This spring contact takes 2.4 A from a docking station into a robotic mower. There are two per mower, 16,000 a year.

It hangs under the flat roof of a channel that is open to the front and to rain. Take the fixing screw's centre, on the roof, as datum. The screw is M3, into the 9.5 mm hexagonal head of a brass stud flush with the roof, and the current leaves through that stud. A 3 mm peg, 2 mm high, stands 10 mm nearer the entrance. The channel's end wall is 56 mm behind the screw, with a 3 mm radius at the roof. The second contact is 48 mm to the side.

The dock's pad slides in from the front, facing up, and passes 9 to 10 mm below the roof. It leaves the same way. Contact must be sure at either height, several times a day.

The pad arrives from the front, so the strip is fixed at its front end and slopes down 20° away from the entrance. The pad rides up a ramp and cannot catch an end. Behind the crest the strip turns back up, and its tip slides on the roof.

At rest the crest hangs 10.25 mm below the roof, so the pad presses it up by 0.25 to 1.25 mm. Supported at both ends, a strip 14 mm wide and 0.41 mm thick has a calculated rate of about 16 N/mm. That gives at most 20 N and some 350 MPa, which hard phosphor bronze can take; the 4 N on the lowest pad is to be tested. The tip rests 47 mm behind the screw and has room to slide as the arch flattens.

The strip is stamped and bent, then plated with 5 µm of nickel against corrosion. Two 3.2 mm holes take screw and peg, so it cannot turn.

CAD program (OpenSCAD, mm):

```openscad
// Charging contact, drawn upside down: the channel's roof is z = 0 and +z points down.
// x runs inward from the strip's front end; the fixing screw is at x = 15.

$fn = 96;

CONTACT_PEG = 10;
CONTACT_W = 14;
CONTACT_T = 0.41;
// straights, and the turns between them; the tip slides on the channel's roof
CONTACT_RUNS = [22, 28, 14.6];
CONTACT_BENDS = [20, -60];
CONTACT_R = 2;

CONTACT_HOLES = [[5, 3.2], [5 + CONTACT_PEG, 3.2]];  // peg and screw

function way(a) = [cos(a), sin(a)];
function up(a) = [-sin(a), cos(a)];

// The line at height h above the strip's underside, from run i to the tip.
function strip_line(h, runs, turns, radius, thickness, i = 0, here = [0, 0], a = 0) =
    let (end = here + runs[i] * way(a))
    concat(
        i == 0 ? [here + h * up(a)] : [],
        i == len(turns) ? [end + h * up(a)] :
            let (
                turn = turns[i],
                rise = turn > 0 ? radius + thickness : -radius,
                axis = end + rise * up(a),
                steps = ceil(abs(turn) * $fn / 360)
            )
            concat(
                [for (k = [0:steps]) axis + (h - rise) * up(a + turn * k / steps)],
                strip_line(h, runs, turns, radius, thickness, i + 1,
                           axis - rise * up(a + turn), a + turn)
            )
    );

// The side view of a strip that starts along +x with its underside on y = 0.
module folded_strip(runs, turns, radius, thickness) {
    under = strip_line(0, runs, turns, radius, thickness);
    over = strip_line(thickness, runs, turns, radius, thickness);
    polygon(concat(under, [for (i = [len(over) - 1:-1:0]) over[i]]));
}

difference() {
    rotate([90, 0, 0])
        linear_extrude(height = CONTACT_W, center = true)
            folded_strip(CONTACT_RUNS, CONTACT_BENDS, CONTACT_R, CONTACT_T);

    for (hole = CONTACT_HOLES)
        translate([hole[0], 0, -1])
            cylinder(d = hole[1], h = 3);
}
```
